Three of these hold the two frame plates of a miniature aircraft 15 mm apart; at 4,000 aircraft a year that makes 12,000.

Measure from the lower plate's upper face. An M2 x 5 screw comes up through the lower plate, 1.5 mm thick, and another comes down through the upper plate, 1 mm thick, at height 15 mm. Both are undone now and then for repairs. A soft holder is pushed over the post along its whole length and must grip it by stretching. Its bore is 3.4 mm at the top and narrows evenly to 3.14 mm at the bottom.

In a crash the upper plate pushes sideways with 7.4 N, shared by the three. Keep it light.

The screws are undone for repairs, so the threads should be metal, and mass rules out steel. Aluminium 6061-T6 turned from bar suits 12,000 small round pieces.

The post is 15 mm long and 3.5 mm across. That stretches the holder by 0.1 mm at its widest point and 0.36 mm at its narrowest. A 0.2 mm chamfer at each end starts it into the bore.

A 1.6 mm hole runs right through and is tapped M2 for 6 mm from each end. The screws enter 3.5 mm from below and 4 mm from above, so neither bottoms in its thread. The wall outside the thread is 0.75 mm.

Sideways, each post takes about 2.5 N. Over 15 mm that is 37 N mm on a section modulus of 3.8 mm³, or about 10 MPa, far below yield.

The part in OpenSCAD (millimetres):

```openscad
// Post.

$fn = 96;

POST_D = 3.5;
POST_H = 15;
POST_THREAD = 6;
POST_CHAMFER = 0.2;
M2 = 2;
M2_PITCH = 0.4;
eps = 0.01;

module chamfered_cylinder(d, h, c) {
    rotate_extrude()
        polygon([
            [0, 0],
            [d / 2 - c, 0],
            [d / 2, c],
            [d / 2, h - c],
            [d / 2 - c, h],
            [0, h]
        ]);
}

module post() {
    difference() {
        chamfered_cylinder(POST_D, POST_H, POST_CHAMFER);
        translate([0, 0, -eps])
            cylinder(d = M2 - M2_PITCH, h = POST_H + 2 * eps);
        translate([0, 0, -eps])
            cylinder(d = M2, h = POST_THREAD + eps);
        translate([0, 0, POST_H - POST_THREAD])
            cylinder(d = M2, h = POST_THREAD + eps);
    }
}

post();
```
